Behind a substation's transformer doors stand two locked mesh gates in a steel portal. This part is the portal's top member.

Datum: mid-width, the gates' front face (y = 0, inward positive) and the gates' top edge (z = 0).

- It joins two posts, 1034 mm apart, 40 mm deep, whose tops are at z = 94.
- The gates are 28 mm deep, open outward and need 4 mm clear above them. They must stop against it when shut.
- Two 10 mm bolts rise from the gates at y = 16: the key lock's at x = -34, to z = 18; a shoot bolt at x = 24, to z = 23.
- A magnet's bracket, 170 mm wide, is welded on at x = -130, on a seat at z = 6, and reaches back into the room.
- The magnet's armature, on the left gate, is 130 mm wide about x = -130. It reaches back under the lintel to y = 40, with its top at z = -9.5.
- Someone tugging at the gates loads the magnet with 500 N outward, at z = -22.
- Sheltered outdoor air. 400 a year.

One folded strip of 2 mm DX51D does the work of beam, door stop and bolt keeper. It is laser cut, bent three times, welded between the posts and powder coated with them.

The face is 90 mm high and level with the gates' front. The lower flange runs 4 mm above the gates and ends in a lip that hangs 7 mm behind their top edge: that is the stop. Two 12 mm holes in this flange take the bolts with 1 mm of play all round. The section is open at the rear, so the bolts have free height above the flange and the magnet's bracket can lie on it and pass out to the back.

The lip is this short because the magnet's armature passes below it, with 2.5 mm to spare. A lip 2 mm longer would clear the armature by only 0.5 mm, and a gate hung 1 mm high would strike it.

A top flange of 40 mm, as deep as the posts, stiffens the beam against an outward pull. 500 N at the magnet gives 500 x 387 x 647 / 1034 = 121 N m, and the section's 1500 mm³ then sees about 80 MPa in bending.

The pull also twists the lintel, as it acts below the section. Shared between the two flanges, 88 mm apart, it puts 500 x 115 / 88 = 653 N on the lower one, or 158 N m. With the lip and half the face, that flange has about 940 mm³, so the peak is about 170 MPa. DX51D usually yields above 200 MPa: the lintel holds, but with far less in hand than bending alone suggests.

CAD program (OpenSCAD, mm):

```openscad
// Portal lintel. The gates shut against its lip.
// z is counted from the ground here: the gates' top edge, the brief's z = 0, is at 1694.

$fn = 96;

WALL = 40;
FRAME_T = 2;
SKIN_T = 1.5;
BEND_RADIUS = 3;
GAP = 4;
BOLT_AXIS = 14.5;
GATE = 511;
GATE_Z = [284, 1694];
GATE_DEPTH = 28;
GATE_OPENING = 2 * GATE + 3 * GAP;
GATE_BOLT_IN = 22;
GATE_LOCK_IN = 32;
PORTAL_TOP = 1788;

low = GATE_Z[1] + GAP;
reach = BEND_RADIUS + FRAME_T;

function arc(centre, r, from, to) =
    let (steps = $fn / 4)
    [for (i = [0 : steps])
        let (a = from + (to - from) * i / steps)
        centre + r * [cos(a), sin(a)]];

// One face of the bent strip, off into the metal from its outer face.
function face(off) = concat(
    [[WALL, PORTAL_TOP - off]],
    arc([reach, PORTAL_TOP - reach], reach - off, 90, 180),
    arc([reach, low + reach], reach - off, 180, 270),
    arc([GATE_DEPTH - BEND_RADIUS, low - BEND_RADIUS], BEND_RADIUS + off, 90, 0),
    [[GATE_DEPTH + off, low - 11]]  // 2.5 above the magnet's armature
);

module profile() {
    back = face(FRAME_T);
    polygon(concat(face(0), [for (i = [len(back) - 1 : -1 : 0]) back[i]]));
}

difference() {
    rotate([90, 0, 90])
        linear_extrude(GATE_OPENING, center = true)
            profile();

    for (x = [GAP / 2 + GATE_BOLT_IN, -GAP / 2 - GATE_LOCK_IN])
        translate([x, SKIN_T + BOLT_AXIS, GATE_Z[1]])
            cylinder(d = 12, h = 10);
}
```
